- Gives a hand-turned prosthetic wrist its 24 equal positions.
- Turns with a sleeve: it lies flat on a 41 mm flange, round a 22 mm boss.
- Two 3 mm keys through the flange drive it, at (2.2, 14.4) and (2.2, -14.4) mm from the centre.
- Six spring plungers with 3 mm balls press on it, evenly spaced on an 18 mm radius, 15 to 22 N each.
- 10 kg on the middle finger asks 1.65 N m of it, on index and middle finger together up to 2.3 N m. The wrist must still turn by hand.
- The balls roll over it at every turn; sweat may reach it.
- Yearly need: 200.

The balls would soon dent an aluminium flange, so they get a hard track of their own. I cut it by laser from 1 mm hard-rolled 301 strip, which needs no heat treatment, and tumble off the burrs.

The hole size sets the holding torque. In a 2.5 mm hole a 3 mm ball bears at 56.4 degrees, so the weakest plungers hold 6 x 15 N x tan 56.4 x 18 mm = 2.44 N m, which covers the 2.3 N m under both fingers. In a 2.2 mm hole the ball would bear at 47.2 degrees, and the weakest plungers would hold 6 x 15 N x tan 47.2 x 18 mm = 1.75 N m. That covers the middle finger alone; under both fingers the wrist could slip, as the ring would be 0.55 N m short. To turn the wrist, a hand must also overcome the balls' rubbing on the hole edges. Friction of 0.15 adds 8.5 degrees, so plungers of 22 N take 6 x 22 N x tan 64.9 x 18 mm = 5.1 N m, or 64 N on each edge of an 80 mm palm: a firm turn, but one a hand can give. A 2.0 mm hole would give 1.45 N m and slip in either case. The ball sinks 0.67 mm, so it never touches the flange beneath. That is 0.2 mm deeper than in a 2.2 mm hole, so I have asked the designer of the plungers' housing to have them screwed in 0.2 mm further; they still clear the ring by 0.1 mm.

Twenty-four holes leave 2.2 mm of track between them. All six balls drop in together, since their 60 degree spacing is four steps. The key holes are 3.1 mm and stay at least 1.07 mm from the detent holes.

The model, in CadQuery:

```python
"""Detent ring."""

import cadquery as cq

DETENT_R, DETENTS, DETENT_HOLE, DETENT_RING = 18, 24, 2.5, (22.2, 41, 1)
KEYS = [(2.2, -14.4), (2.2, 14.4)]
KEY = (3, 10)

bore, d, thick = DETENT_RING

result = (
    cq.Workplane("XY")
    .circle(d / 2)
    .circle(bore / 2)
    .extrude(thick)
    .faces(">Z")
    .workplane(origin=(0, 0, thick))
    .polarArray(DETENT_R, 0, 360, DETENTS)
    .hole(DETENT_HOLE)
    .pushPoints(KEYS)
    .hole(KEY[0] + 0.1)
)
```
